The elbow gear of a robot arm turns the arm through this part, at 82 N·m peak and 147 N·m in an emergency stop. Take as zero the outer face of a crossed roller bearing, 35 mm bore and 15 mm wide, whose inner ring has eight M4 threads on a 45 mm circle and whose outer ring starts at 66.4 mm diameter: the arm's plate seats 12 mm outward, in a 75 mm recess with a 24 mm pilot bore, eight M5 screws and two 5 mm dowels on a 65 mm circle, and the gear's bought flexspline seats 15.5 mm inward, with a 16 mm bore, six M5 screws on a 24 mm circle and three 3.02 mm dowel holes on a 26 mm circle. Any flexspline must fit any of the 300 made a year.

Strength in short threads and true diameters settle this one: 7075-T6, turned, then drilled.

- Six M5 screws hold the flexspline by friction: 6 × 9.3 kN × 0.15 × 12 mm = 100 N·m, above the 82 peak.
- For the emergency stop, three dowels add 3 × 6.8 mm² × 400 MPa × 13 mm = 106 N·m. Their free ends are 2.94 mm, so they stand clear and never fight the centring. They bear only after 0.1 to 0.2° of slip (0.04 mm of play at 13 mm), so the elbow's zero is checked after such a stop.
- One spigot, 15.99 mm, does the centring. It is held within 0.025 mm and the dowel holes within 0.02 mm, so bought gears interchange.
- The journal is 34.99 mm and 15.5 mm long, so the flexspline's seat stands 0.5 mm past the bearing.
- The flange is 74 mm across. A 58 mm step, 1 mm high, touches only the inner ring and keeps the flange off the outer one.
- Bearing screws are sunk 5 mm, under the arm's plate.

CAD program (build123d, mm):

```python
"""J3 hub. J3 is the elbow's axis, and lies along z. The bearing's outer face, the brief's zero, is at z = -82; inward is +z."""

import math
from collections import namedtuple
from build123d import *

LEAD_IN = 0.5
Dowel = namedtuple("Dowel", "d length held step", defaults=(0,))  # a stepped dowel's free end is step under d
DOWEL_5 = Dowel(5, 16, 9.5)
DOWEL_3 = Dowel(3, 10, 6.5)
DOWEL_STEP = 0.06
STEPPED_3 = DOWEL_3._replace(step=DOWEL_STEP)
Cup = namedtuple("Cup", "size ratio od width bolts screws start thread depth dip teeth_d boss bore boss_bolts boss_screws boss_thread hub dowel")
CUP_20 = Cup(20, 100, 70, 7.5, 62, 16, 11.25, 3, 21.3, 7.8, 50.8, 32, 16, 24, 6, 5, 20.9, STEPPED_3)  # by friction the toothed ring's screws hold 240 N m and the flexspline's 100, its three dowels 105 more, against 147 in an emergency stop
Cross = namedtuple("Cross", "bore od width pitch_d inner_bolts outer_bolts thread")
CROSS_35 = Cross(35, 95, 15, 66, 45, 83, 4)
HUB_FACE, HUB_T, BEARING_FACE, CUP_BOSS = -94, 11, -82, -66.5  # z of the plate's seat, thickness of the flange, z of the bearing's outer face and of the flexspline's seat
HUB_PILOT, HUB_PILOT_H = 24, 3  # centres the driven plate
Hub = namedtuple("Hub", "d bolts thread sink")
HUB_3 = Hub(74, 65, 5, 11)
PITCH = {2.5: 0.45, 3: 0.5, 4: 0.7, 5: 0.8, 6: 1, 8: 1.25, 10: 1.5}
CLEAR = {2.5: 2.9, 3: 3.4, 4: 4.5, 5: 5.5, 6: 6.6, 8: 9, 10: 11}
HEAD = {2.5: 4.5, 3: 5.5, 4: 7, 5: 8.5, 6: 10, 8: 13, 10: 16}
SLIP = {30: 0.04, 80: 0.06, 200: 0.08}  # up to each diameter, a spigot is this much under its H7 bore
CENTRED = 0.01  # a spigot that centres a gear set, its bearing or its motor is fine-turned h6, this much under its H7 bore
PIN_PRESS = 0.03


def level(z, way=1):
    """The plane at z that looks along way * Z; its x is X."""
    return Plane((0, 0, z), x_dir=(1, 0, 0), z_dir=(0, 0, way))


def polar(r, angle):
    return r * math.cos(math.radians(angle)), r * math.sin(math.radians(angle))


def ring(d, count, start=0, centre=(0, 0)):
    """Points on a bolt circle."""
    return [(centre[0] + x, centre[1] + y) for x, y in (polar(d / 2, start + 360 * k / count) for k in range(count))]


def spun(profile, plane=Plane.XY):
    """A solid of revolution about the plane's normal, from (radius, height) or (radius, height, fillet)."""
    with BuildPart(mode=Mode.PRIVATE) as solid:
        with BuildSketch(Plane(plane.origin, x_dir=plane.x_dir, z_dir=-plane.y_dir)) as section:
            Polygon(*[p[:2] for p in profile], align=None)
            for r, z, blend in (p for p in profile if len(p) == 3):
                fillet(section.vertices().sort_by_distance((r, z))[0], blend)
        revolve(axis=Axis(plane.origin, plane.z_dir))
    return solid.part


def turned(steps, bores=(), lead=LEAD_IN):
    """The profile of a turned piece from (diameter, from, to) outside and inside, rising in z; each outer corner has a lead-in."""
    inside = [(d / 2, z) for d, *ends in bores for z in ends] or [(0, steps[0][1]), (0, steps[-1][2])]
    points = [(d / 2, z) for d, *ends in steps for z in ends] + inside[::-1]
    profile = []
    for before, here, after in zip(points[-1:] + points[:-1], points, points[1:] + points[:1]):
        a, b = Vector(here) - Vector(before), Vector(after) - Vector(here)
        size = min(lead, a.length / 2.5, b.length / 2.5)
        ends = (Vector(here) - a.normalized() * size, Vector(here) + b.normalized() * size)
        profile += [(p.X, p.Y) for p in ends] if here[0] and a.cross(b).Z > 0 else [here]
    return profile


Holes = namedtuple("Holes", "kind plane spots d depth sink pitch blind", defaults=(None, 0, False))


def drilled(plane, spots, d, depth, sink=None, blind=False):
    return Holes("drill", plane, spots, d, depth, sink, 0, blind)


def tapped(plane, spots, d, depth, blind=True, pitch=None):
    return Holes("tap", plane, spots, d, depth, None, pitch or PITCH[d], blind)


def reamed(plane, spots, d, depth, blind=False):
    return Holes("ream", plane, spots, d, depth, None, 0, blind)


def pinned(plane, spots, dowel):
    """Holes that dowels are pressed into."""
    return reamed(plane, spots, dowel.d - PIN_PRESS, dowel.held, True)


def hole_solids(table):
    """What a table of holes takes out of a piece."""
    solids = []
    for h in table.values():
        r = h.d / 2
        mouth = [(h.sink[0] / 2, 0), (h.sink[0] / 2, -h.sink[1]), (r, -h.sink[1])] if h.sink else [(r + LEAD_IN, 0), (r, -LEAD_IN)] if h.kind == "seat" else [(r, 0)]
        pilot, run_out = ((h.d - h.pitch) / 2, 2.5 * h.pitch) if h.kind == "tap" else (r - 0.1, 1)
        floor = [(pilot, -h.depth), (pilot, -h.depth - run_out)] if h.blind and h.kind != "drill" else []
        side = [*mouth, (r, -h.depth), *floor]
        one = spun([(0, 0), *side, (0, side[-1][1])]).solid()
        solids += [one.moved(h.plane.location * Pos(*spot)) for spot in h.spots]
    return solids


def slip(d):
    return d - next(play for size, play in SLIP.items() if d <= size)


def centred(d):
    return d - CENTRED


def boss_pins(cup):
    return ring(cup.boss_bolts + 2, 3, 30)


def hub_profile(hub, cross, cup):
    return turned([(slip(HUB_PILOT), HUB_FACE - HUB_PILOT_H, HUB_FACE), (hub.d, HUB_FACE, HUB_FACE + HUB_T), (cross.pitch_d - 8, HUB_FACE + HUB_T, BEARING_FACE),
                   (centred(cross.bore), BEARING_FACE, CUP_BOSS), (centred(cup.bore), CUP_BOSS, CUP_BOSS + 3)])


def hub_holes(hub, cross, cup):
    face, d = level(HUB_FACE, -1), cross.thread
    return {
        "plate screws": tapped(face, ring(hub.bolts, 8, 22.5), hub.thread, HUB_T + 1, False),
        "dowels": reamed(face, ring(hub.bolts, 2), DOWEL_5.d - PIN_PRESS, HUB_T + 1),
        "bearing screws": drilled(face, ring(cross.inner_bolts, 8, -11.25), CLEAR[d], HUB_T + 1, (HEAD[d] + 1, d + 1)),
        "flexspline screws": tapped(level(CUP_BOSS), ring(cup.boss_bolts, cup.boss_screws), cup.boss_thread, 1.5 * cup.boss_thread + 1),
        "flexspline dowels": pinned(level(CUP_BOSS), boss_pins(cup), cup.dowel),
    }


J3_HUB, J3_HUB_HOLES = hub_profile(HUB_3, CROSS_35, CUP_20), hub_holes(HUB_3, CROSS_35, CUP_20)
profile = J3_HUB
holes = J3_HUB_HOLES

with BuildPart(mode=Mode.PRIVATE) as piece:
    add(spun(profile))
    if holes:
        add(hole_solids(holes), mode=Mode.SUBTRACT)

result = piece.part
```
